In a pool robot, each of two gearmotors is bolted from outside to the wall of a moulded box. The wall leans 0.6° outward toward the top, but the shaft must stay level. This part fills the space between motor and wall.

From the shaft's axis and the motor's face:

- The motor's face is 42 mm across, with four M4 threads on a 35 mm circle, at 45° to the vertical.
- The wall is 2.0 mm from the face at the axis.
- Toward the robot's front the wall is flat for only 18 mm from the axis, and for 16 mm at a level 14 mm lower. There the box's inside corner begins, with a radius of 11 mm.
- Round the shaft, the motor's face has a fixed pilot, 14 mm across and 3.8 mm high, which must pass through the part.
- The pinion sits 58 mm from the motor's face, and its mesh suffers from any tilt.
- Each screw is tightened to 0.5 N m.
- It must be plain which way up the part goes.
- It stays dry, beside a warm motor.
- 40,000 a year.

Bolted straight to the leaning wall, the motor would tilt by 0.6° and carry its pinion 0.6 mm off line at 58 mm. So the part is a wedge: 2.0 mm thick at the axis, one face square to the shaft and the other sloped 0.6°.

Its disc matches the motor's 42 mm, but for a flat on each side, with a 14.2 mm centre hole and four 4.4 mm screw holes. At 0.5 N m each screw pulls about 625 N. Four of them put about 2.6 MPa on the disc, low enough for glass-filled nylon to keep its thickness beside a warm motor.

A full disc wouldn't seat. Its front edge would run 3.2 mm into the rounded corner of the box, which would hold it 0.5 mm off the wall and could tilt the motor sideways by 0.7°, as much as the wedge is there to cure. So the disc is cut to a flat 16 mm from the axis, where the corner begins. Both sides have the flat, so that one part serves left and right.

A slope this slight can't be seen, so a 10 mm wide tab stands 6 mm out from the thick side and points up. Injection moulding gives the taper in one shot, where flat stock would need machining. The gate sits on the tab, away from the clamped faces.

CAD program (CadQuery, mm):

```python
"""Motor flange. A wedge that stands a gearmotor square to its axis on the box's drafted wall; its tab, +x, points up."""

import math
import cadquery as cq

DRAFT = 0.6
FRONT_Z = 80
BOX_X = 104.1
BOX_Z = (53, 148)
BOX_WALL = 3
GEARMOTOR_X = 98.4
MOTOR_PCD = 35
FLAT_Y = 16  # from the axis to each flat, which clears the box's inside corner


def lean(h, degrees=DRAFT):
    return abs(h) * math.tan(math.radians(degrees))


thick = BOX_X - BOX_WALL - lean(BOX_Z[1] - FRONT_Z) - GEARMOTOR_X

tab = cq.Workplane("XY").center(27 / 2, 0).rect(27, 10).extrude(2 * thick).edges("|Z and >X").fillet(2)

wedge = (
    cq.Workplane("XZ")
    .polyline([(-30, 0), (30, 0), (30, thick + lean(30)), (-30, thick - lean(30))])
    .close()
    .extrude(FLAT_Y, both=True)
)

flange = (
    cq.Workplane("XY")
    .circle(21)
    .extrude(2 * thick)
    .union(tab)
    .pushPoints([(0, 0)])
    .circle(7.1)
    .polarArray(MOTOR_PCD / 2, 45, 360, 4)
    .circle(2.2)
    .cutBlind(2 * thick)
    .intersect(wedge)
)

result = flange
```
